- Centres a pair of live copper blades in the end of a resin bushing, and helps keep them from sliding out.
- Datum: the seat in the bushing, 22 mm inside its end.
- Pocket: 80 mm across with two flats 74 apart, parallel to the blades, widening 1° outward. The bore behind the seat is 63 mm.
- Blades: two, 50 x 6 mm, 10 mm apart, passing through. Their edges are rounded and bevelled, which leaves 3 mm of flat. Off their contact they spring together, by 0.35 mm each at this point.
- Two steel plates on the blades, 32 mm wide, with outer faces 35 mm apart, reach into the pocket. Their tails end 8 mm from the seat and hold this part down.
- Load: 53 Nm turns each pole, through two such parts 284 mm apart: 190 N on the blades' edges.
- The blades run warm at 1000 A. Dry room, 12 kV.
- 6,000 a year.

Warm copper bears on this part all its life, so it is a thermoset, BMC, which doesn't soften. It is compression moulded, with 1 degree of draft.

The floor is 8 mm thick and fills the space between the seat and the plates' tails. The tails so hold the cap down, and a cap at each end fixes the blades lengthwise. The blades' edges press on two slots, each with 3 mm of flat. The slots are drafted, so the edges bear at the narrow end first and not over all 8 mm. Once 1 mm of depth has bedded in, which takes under 0.02 mm, the pressure is 190 / (2 x 3 x 1) = 32 MPa. BMC stands over 100 MPa in compression.

Each slot is 6.9 mm wide for a 6 mm blade and set slightly inward. The blade has 0.3 mm outside and 0.6 inside where it enters, and still over 0.4 inside at the narrow end. It can spring in by its 0.35 mm without touching.

The outline follows the pocket with 0.15 mm of play a side, and its two flats stop it turning. A rim rises to 20 mm, 2 mm below the bushing's end. Inside, a dish widens from 62 to 68 mm and leaves the steel plates free.

CAD program (build123d, mm):

```python
"""End cap."""

from build123d import *

DRAFT = 1
CAP_D = 80
CAP_FLATS = 74
CAP_T = 8
CAP_H = 20
CAP_PLAY = 0.3
CAP_DISH = (31, 34)
TONGUE_T = 10
BLADE_W = 50
BLADE_T = 6


def cap_outline(play):  # two flats key the cap in the bushing
    with BuildSketch() as outline:
        Circle((CAP_D - play) / 2)
        Rectangle(CAP_D, CAP_FLATS - play, mode=Mode.INTERSECT)
    return outline.sketch


def cap_dish():
    return Pos(Z=CAP_T) * Solid.make_cone(*CAP_DISH, CAP_H - CAP_T)


with BuildPart() as cap:
    with BuildSketch():
        add(cap_outline(CAP_PLAY))
    extrude(amount=CAP_H, taper=-DRAFT)
    add(cap_dish(), mode=Mode.SUBTRACT)
    with BuildSketch():  # the slots let the blades flex inward
        with GridLocations(0, TONGUE_T + BLADE_T - CAP_PLAY, 1, 2):
            RectangleRounded(BLADE_W + 2 * CAP_PLAY, BLADE_T + 3 * CAP_PLAY, 1)
    extrude(amount=CAP_T, taper=DRAFT, mode=Mode.SUBTRACT)

result = cap.part
```
